To charge a breaker's spring, a gear motor turns this wheel at 8 rpm, and a pawl on the wheel drives a ratchet on the 20 mm shaft about which the wheel itself turns freely. The motor's pinion has 17 teeth of module 1.5, is 11 mm wide, stands 63.75 mm from the shaft's axis and can deliver 40 N m at the wheel, or 76 N m at its peak; there are 12.5 mm along the shaft between the ratchet's face and a thrust washer, and the pawl needs an 8 mm pivot pin 33 mm from the axis and, 39.5° ahead of it in the direction of turning, a 5 mm spring post at 41 mm, both on the ratchet's side, from which the wheel is seen to turn anticlockwise. It must last 10,000 chargings with grease only, at 600 wheels a year.

The centre distance fixes the teeth: 2 × 63.75 / 1.5 − 17 = 68, a ratio of 4. Hobbing suits 600 a year, and a slice of already quenched and tempered 42CrMo4 bar needs no heat treatment afterwards that could distort it.

The face is 10 mm wide. At the 51 mm pitch radius, 76 N m is 1490 N on the teeth; with a form factor of 0.43 that bends a tooth to about 230 MPa, which this steel carries easily.

The bore is 20.05 mm, so the wheel turns freely on the shaft. A hub of 30 mm diameter stands 1.8 mm out toward the ratchet. It takes up the axial room, and on that side only this small ring rubs.

The holes for pawl pin and spring post go right through. Five 22 mm holes lighten the web and leave about 6 mm of rim under the teeth.

The model, in build123d:

```python
"""Gear wheel."""

from math import acos, atan2, cos, degrees, dist, hypot, radians, sin, tan
from build123d import *

def polar(centre, radius, angle):
    return (centre[0] + radius * cos(radians(angle)), centre[1] + radius * sin(radians(angle)))


def heading(start, end):
    return degrees(atan2(end[1] - start[1], end[0] - start[0]))


def swung(point, angle, pivot=(0, 0)):
    """Where a point of a lever lies when the lever stands at that angle on that pivot."""
    return polar(pivot, hypot(*point), heading((0, 0), point) + angle)


ZERO = (0, 0)
SIDES = (-1, 1)
SHAFT_D = 20
MODULE = 1.5
WHEEL_TEETH = 68
WHEEL_T = 10
WHEEL_HUB = (30, 1.8)
MOTOR_ANGLE = -20
WHEEL_HOLE, WHEEL_HOLES = 22, [polar(ZERO, 32, a) for a in range(110, 360, 60)]
PAWL_PIVOT = (25.5, 21)
PAWL_POST = (41, 0)
PAWL_PIN_D = 8
MOTOR_PAWL = 30
POST_D = 5


def outline(points, plane=Plane.XY):
    """A polygon; a third number in a point rounds that corner, or chamfers it if negative."""
    with BuildSketch() as sketch:
        turning = sum(a[0] * b[1] - a[1] * b[0] for a, b in zip(points, [*points[1:], points[0]]))
        Polygon(*[p[:2] for p in points][::1 if turning > 0 else -1], align=None)
        for edge in sorted({p[2] for p in points if p[2:]} - {0}):
            eased = [v for v in sketch.vertices() if any(p[2:] == (edge,) and dist(p[:2], (v.X, v.Y)) < 1e-4 for p in points)]
            fillet(eased, edge) if edge > 0 else chamfer(eased, -edge)
    return plane * sketch.sketch


def contour(points):
    """Half the section of a round piece, as (radius, z)."""
    return outline(points, Plane.XZ)


def circles(d, places=(ZERO,), plane=Plane.XY):
    with BuildSketch() as sketch:
        with Locations(*places):
            Circle(d / 2)
    return plane * sketch.sketch


def gear(teeth, angle):
    """Involute teeth of 20 degrees, 0.1 of backlash to the pair; one tooth stands at that angle."""
    pitch_r = MODULE * teeth / 2
    base, root, tip = pitch_r * cos(radians(20)), pitch_r - 1.25 * MODULE, pitch_r + MODULE
    involute = lambda r: degrees(tan(acos(base / r)) - acos(base / r))
    half = lambda r: 90 / teeth - degrees(0.025 / pitch_r) + involute(pitch_r) - involute(r)
    radii = [max(base, root) + (tip - max(base, root)) * k / 4 for k in range(5)]
    with BuildSketch() as tooth:
        with BuildLine():
            for s in SIDES:
                Spline(*[polar(ZERO, r, s * half(r)) for r in radii])
                Line(ZERO, polar(ZERO, radii[0], s * half(radii[0])))
            CenterArc(ZERO, tip, -half(tip), 2 * half(tip))
        make_face()
    with BuildSketch() as sketch:
        Circle(root + 0.01)
        with PolarLocations(0, teeth, angle):
            add(tooth.sketch)
    return sketch.sketch


THROUGH = dict(amount=1200, both=True, mode=Mode.SUBTRACT)
LOOSE_BORE = SHAFT_D + 0.05


def wheel_blank():
    (hub, boss), bore, tips = WHEEL_HUB, LOOSE_BORE / 2, MODULE * (WHEEL_TEETH + 2) / 2
    with BuildPart() as blank:
        revolve(contour([(bore, -boss), (hub / 2, -boss), (hub / 2, 0, 1), (tips, 0), (tips, WHEEL_T), (bore, WHEEL_T)]))
    return blank.part


with BuildPart() as wheel:
    extrude(gear(WHEEL_TEETH, MOTOR_ANGLE + 180 / WHEEL_TEETH), WHEEL_T, both=True)
    add(wheel_blank(), mode=Mode.INTERSECT)
    extrude(circles(PAWL_PIN_D, [swung(PAWL_PIVOT, MOTOR_PAWL)]), **THROUGH)
    extrude(circles(POST_D, [swung(PAWL_POST, MOTOR_PAWL)]), **THROUGH)
    extrude(circles(WHEEL_HOLE, WHEEL_HOLES), **THROUGH)

result = wheel.part
```
